- The mounting face for tools on a small robot, turned by the last reducer. Datum: the reducer's output face and axis.
- Front, 12 mm ahead: bolt circle, dowel and recess of ISO 9409-1-40-4-M6, so four M6 on a 40 mm circle at 45°, a 6 mm dowel on it at 0°, and a 25 mm recess. Users change tools often.
- Reducer: 20 mm pilot, 2 mm high; eight M3 threads, 7 mm deep, on a 36 mm circle from 22.5°; a 3 mm locating hole there at 180°.
- A slip ring with a 50 mm bore sits round the part, and its flange ends 6.5 mm ahead. Two M3 screws hold it, 28 mm from the axis at 135° and 315°.
- Its four 1.1 mm leads must reach the centre, where a 9 mm plug passes.
- A rubber lip runs on the part, 63 to 69 mm across, 6.5 mm ahead.
- Peaks: 18 N m twist, 54 N m bending. Coolant mist.
- 100 a year.

Tools come and go on these M6 threads, and a rubber lip runs on the back, so I take C45 steel, turned from bar and nickel-plated against coolant.

The section is a hub and a rim. The hub, 50 mm across and 6.5 mm long, fills the slip ring. The rim, 72 mm across and 5.5 mm thick, gives the lip its track and holds the ring by two sunk M3 screws.

Eight M3 screws go in from the front, sunk 5 mm. Bending loads the worst one with 2 × 54 / (8 × 0.018) = 750 N, and the twist asks 18 / 0.018 = 1 kN of friction from all eight. They fit between the M6 holes and the dowel with 1.7 mm of steel to spare.

The four M6 holes are blind: drilled flat-bottomed 11 mm deep and tapped 8 mm deep, which leaves 1 mm of steel at the back. Through holes would open there up to 23 mm from the axis, past the edge of the reducer's 43 mm output, so with the tool off mist would get in behind the lip and to the slip ring. A tool screw that went in more than 12 mm would also press on the reducer and strain the M3 screws. Tool screws may go in 8 mm: a longer one can bind at the thread's end and leave the tool loose.

A slot in the hub's back, 5 mm wide and 6 mm deep, brings the leads into a 12 mm bore that passes the plug. Liquid gasket then stops the slot's mouth round the leads, or mist would get past the lip by way of the bore. The 3 mm locating hole is reamed under size, so its pin is pressed in on the bench. A small drilled mark on the rim shows zero.

CAD program (CadQuery, mm):

```python
"""Tool flange."""

import math
import cadquery as cq

PITCH = {2.5: 0.45, 3: 0.5, 4: 0.7, 5: 0.8, 6: 1, 8: 1.25, 10: 1.5, 12: 1.75, 16: 2}
TAP_DRILL = {2.5: 2.05, 3: 2.5, 4: 3.3, 5: 4.2, 6: 5, 8: 6.8, 10: 8.5, 12: 10.2, 16: 14}
CLEARANCE = {2.5: 2.9, 3: 3.4, 4: 4.5, 5: 5.5, 6: 6.6, 8: 9, 10: 11, 12: 13.5, 16: 17.5}
HEAD_SEAT = {3: 6, 4: 8, 5: 9.5, 6: 11, 8: 14}  # counterbores for ISO 4762
LEAD = 0.5
TIGHT = -0.02

# Reducer 62
WAVE_62_LENGTH = 26
WAVE_62_PROUD = 2  # output face above the case
WAVE_62_BOSS = (20, 2)  # output pilot: diameter, height
WAVE_62_BOLT_R = 18  # output screws
WAVE_62_DOWEL = (18, 180, 3, 4)  # radius, angle, diameter, depth on either side

J6_SEAT = 45
TOOL_MARK_TURN = 210
SLIP_RING_SPLIT = 28
TOOL_FACE, TOOL_D, TOOL_RIM = 85, 72, 5.5
TOOL_HUB, TOOL_BOLT_R, TOOL_RECESS, TOOL_RECESS_H, TOOL_BORE = 50, 20, 25, 4, 12
TOOL_SLOT_W = 5
TOOL_SLOT_DEPTH = 6


def polar(r, angle):
    return r * math.cos(math.radians(angle)), r * math.sin(math.radians(angle))


def top(z):
    return cq.Workplane("XY", origin=(0, 0, z))


def under(z):
    """A face that looks down; its y runs the other way."""
    return cq.Workplane(cq.Plane((0, 0, z), (1, 0, 0), (0, 0, -1)))


def radial(r, angle, z):
    """A face that looks away from the axis; its x runs along it."""
    return cq.Workplane(cq.Plane((*polar(r, angle), z), (0, 0, 1), (*polar(1, angle), 0)))


TOOL_AT = J6_SEAT + WAVE_62_LENGTH + WAVE_62_PROUD
TOOL_T = TOOL_FACE - TOOL_AT
PILOT_R, PILOT_H = WAVE_62_BOSS[0] / 2, WAVE_62_BOSS[1] + 0.5
TOOL_OUTLINE = [
    (TOOL_BORE / 2, PILOT_H),
    (PILOT_R, PILOT_H),
    (PILOT_R, LEAD),
    (PILOT_R + LEAD, 0),
    (TOOL_HUB / 2 - LEAD, 0),
    (TOOL_HUB / 2, LEAD),
    (TOOL_HUB / 2, TOOL_T - TOOL_RIM),
    (TOOL_D / 2, TOOL_T - TOOL_RIM),
    (TOOL_D / 2, TOOL_T - LEAD),
    (TOOL_D / 2 - LEAD, TOOL_T),
    (TOOL_RECESS / 2 + LEAD, TOOL_T),
    (TOOL_RECESS / 2, TOOL_T - LEAD),
    (TOOL_RECESS / 2, TOOL_T - TOOL_RECESS_H),
    (TOOL_BORE / 2, TOOL_T - TOOL_RECESS_H),
]

flange = cq.Workplane("XZ").polyline(TOOL_OUTLINE).close().revolve(360, (0, 0), (0, 1))
flange = flange.cut(
    cq.Workplane("XY").box(TOOL_SLOT_W, TOOL_HUB, TOOL_SLOT_DEPTH, centered=(True, False, False))
)

# Output screws
flange = (
    flange.copyWorkplane(top(TOOL_T))
    .polarArray(WAVE_62_BOLT_R, 22.5, 360, 8)
    .cboreHole(CLEARANCE[3], HEAD_SEAT[3], 5)
)

# Tool screws: blind, to keep mist and long screws from the reducer
# the tap drill goes three pitches further
flange = (
    flange.copyWorkplane(top(TOOL_T))
    .polarArray(TOOL_BOLT_R, 45, 360, 4)
    .cboreHole(TAP_DRILL[6], 6, 8, 8 + 3 * PITCH[6])
)

# Tool dowel: the reamer's drill goes half a millimetre further
tool_dowel_d = 6 + TIGHT
flange = (
    flange.copyWorkplane(top(TOOL_T))
    .pushPoints([(TOOL_BOLT_R, 0)])
    .cboreHole(tool_dowel_d - 0.2, tool_dowel_d, 6, 6 + 0.5)
)

# Slip ring screws
flange = (
    flange.copyWorkplane(top(TOOL_T))
    .polarArray(SLIP_RING_SPLIT, 135, 360, 2)
    .cboreHole(CLEARANCE[3], HEAD_SEAT[3], 3.2)
)

# Output dowel
dowel_r, dowel_angle, dowel_d, dowel_depth = WAVE_62_DOWEL
dowel_x, dowel_y = polar(dowel_r, dowel_angle)
flange = (
    flange.copyWorkplane(under(0))
    .pushPoints([(dowel_x, -dowel_y)])
    .cboreHole(dowel_d + TIGHT - 0.2, dowel_d + TIGHT, dowel_depth + 0.5, dowel_depth + 1)
)

# Zero mark
flange = (
    flange.copyWorkplane(radial(TOOL_D / 2, TOOL_MARK_TURN, TOOL_T - TOOL_RIM / 2))
    .pushPoints([(0, 0)])
    .hole(2, 1.5)
)

result = flange
```
